Turning this part by hand moves a grinder's wheel slide by 2 mm a turn against up to 600 N, and a dial on it is read to 0.01 mm. From the slide's front face, outward positive, two angular contact bearings of 20 mm bore fill a housing between −25 and +18 mm with a spacer between them; a dial sleeve of 20 mm bore follows to 42, then a handwheel hub of 16 mm bore with a 5 mm keyway to 78, all to be clamped as one stack by an M12 nut and washer. The bronze nut, Tr24x2 and 44 mm long, stands in the base with its middle anywhere from 165 to 395 mm behind the face; 200 sets a year.

The nut's far end reaches 395 + 22 = 417 mm behind the face and its near end 143 mm. I thread from −430 to −48 mm, so the nut is always full.

A 28 mm collar ends at −25 and backs the inner bearing. From there one close-fitting seat of 20 mm carries both bearings and the dial sleeve. It stops at 41 mm, 1 mm short of the sleeve's end, and the 16 mm handwheel seat stops at 77, 1 mm short of the hub. So the M12 nut clamps the stack and never a shoulder, and no end play reaches the dial.

A 10 mm relief of 18.5 mm diameter, below the thread's root, lets the threading tool run out. Stress is low: when the nut pulls the screw inwards, the M12 end takes 600 N on 84 mm², or 7 MPa.

C45 bar is turned at the handwheel end first, then threaded against a tailstock because it is 522 mm long.

CAD program (FreeCAD, mm):

```python
"""Cross screw."""

import FreeCAD as App
import Part
from FreeCAD import Vector

K5 = 10.006
CROSS_THREAD = (-430, -48)
FEED_D = 24
FEED_SPIGOT_L = 25
DIAL_END = 42
HUB_END = 78
HUB_KEY_Z = 60
SHAFT_END = 92


def outline(points):
    """A polygon of (radius, z) in the XZ plane; a third number chamfers that corner."""
    corners = [Vector(p[0], 0, p[1]) for p in points]
    path = []
    for i, p in enumerate(points):
        corner = corners[i]
        if len(p) == 3:
            for other in (corners[i - 1], corners[(i + 1) % len(corners)]):
                path.append(corner + (other - corner).normalize() * p[2])
        else:
            path.append(corner)
    return Part.Face(Part.makePolygon(path + [path[0]]))


def turned(profile):
    """Revolves a profile of (radius, z) about the z axis."""
    return outline(profile).revolve(Vector(0, 0, 0), Vector(0, 0, 1), 360)


KEY_DEPTHS = {4: (2.5, 1.8), 5: (3, 2.3), 6: (3.5, 2.8)}  # DIN 6885: in the shaft, in the hub


def key_seat(d, width, length, z):
    """The round-ended cutter for a key seat on the +x side of a shaft."""
    floor = d / 2 - KEY_DEPTHS[width][0]
    r = width / 2
    low, high = z - (length - width) / 2, z + (length - width) / 2
    a1, a2 = Vector(floor, -r, low), Vector(floor, r, low)
    b1, b2 = Vector(floor, -r, high), Vector(floor, r, high)
    slot = Part.Wire([
        Part.LineSegment(a2, b2).toShape(),
        Part.Arc(b2, Vector(floor, 0, high + r), b1).toShape(),
        Part.LineSegment(b1, a1).toShape(),
        Part.Arc(a1, Vector(floor, 0, low - r), a2).toShape(),
    ])
    return Part.Face(slot).extrude(Vector(d / 2 + 1 - floor, 0, 0))


def handwheel_end():
    """A shaft's profile from its bearing seat to its tip: dial seat, keyed seat, M12."""
    return [(K5, DIAL_END - 1, 1), (7.99, DIAL_END - 1), (7.99, HUB_END - 1, 0.5), (6, HUB_END - 1), (6, SHAFT_END, 1.2), (0, SHAFT_END)]


(end, relief), r = CROSS_THREAD, FEED_D / 2
screw = turned([
    (0, end),
    (r, end, 2.5),
    (r, relief),
    (9.25, relief),
    (9.25, relief + 10),
    (14, relief + 10, 0.5),
    (14, -FEED_SPIGOT_L, 0.5),
    (K5, -FEED_SPIGOT_L),
    *handwheel_end(),
])
screw = screw.cut(key_seat(16, 5, 25, HUB_KEY_Z))

result = screw
Part.show(result)
```
